- Hinge pin between two plastic links of a small robot's track. Pupils push it in, and out again with a punch; it must not creep out while driving.
- Datum: the outer face where it enters; inward is the depth.
- First link: four fingers with 1.25 mm bores, the first from 0 to 4.7 mm and the last ending at 37.5 mm deep.
- Next link: knuckles between and beyond them with 1.4 mm bores, the last from 37.6 to 40.8 mm. These turn on the pin.
- Where the pin enters the first finger and the first knuckle, the bore mouths are chamfered by 0.2 mm; the others are sharp. The track's inner edge is 41 mm deep.
- Sprocket teeth pass 1 mm outside the entry face.
- Load: 12 N across the hinge. Floor dust, damp hands.
- 276,000 a year.

The pin has to be tight in one place and loose everywhere else. A full-length press fit would need high force and could split the links. So the shank is 1.2 mm, which slips through every bore, and only 1.5 mm under the head has a straight knurl, 1.4 mm over its crests. That bites 0.15 mm on diameter into the first finger. I expect 10 to 45 N to move it, still to be tested.

Stainless 304 wire doesn't rust in damp hands or storage. Heading forms the 1.8 mm head in one blow, and the knurl is rolled on after: quick, with almost no waste, which counts at this number.

The head is 0.5 mm high and so stays 0.5 mm clear of the teeth. The shank is 40.5 mm long: it reaches 2.9 mm into the last knuckle and ends inside the track. A 0.7 mm point finds the next bore. Strength isn't a concern: 12 N over seven shear planes of 1.13 mm² is 1.5 MPa.

The model, in OpenSCAD:

```openscad
// Track pin. z = 0 is the outer face where it enters, under the head; depth runs to -z.

$fn = 96;

PIN_D = 1.2;
PIN_HEAD_D = 1.8;
PIN_HEAD_H = 0.5;
PIN_HEAD_R = 0.2;
PIN_L = 40.5;
PIN_POINT_D = 0.7;
PIN_POINT_L = 0.8;
// only this straight knurl under the head grips (form RAA of DIN 82, but with a 0.4 mm pitch, finer than its series): its crests bite into the first finger
PIN_KNURL_D = 1.4;
PIN_KNURL_L = 1.5;
BORE_MOUTH = 0.2;

// A closed (radius, height) outline, to be revolved about Z.
module pin_outline() {
    r = PIN_D / 2;
    knurl = PIN_KNURL_D / 2;
    head = PIN_HEAD_D / 2;

    polygon(concat(
        [
            [0, -PIN_L],
            [PIN_POINT_D / 2, -PIN_L],
            [r, PIN_POINT_L - PIN_L],
            [r, -PIN_KNURL_L - BORE_MOUTH],
            [knurl, -PIN_KNURL_L],
            [knurl, 0],
            [head, 0]
        ],
        // rounded rim of the head
        [for (i = [0 : 24]) let (a = 90 * i / 24)
            [head - PIN_HEAD_R + PIN_HEAD_R * cos(a),
             PIN_HEAD_H - PIN_HEAD_R + PIN_HEAD_R * sin(a)]],
        [[0, PIN_HEAD_H]]
    ));
}

module track_pin() {
    rotate_extrude() pin_outline();
}

track_pin();
```
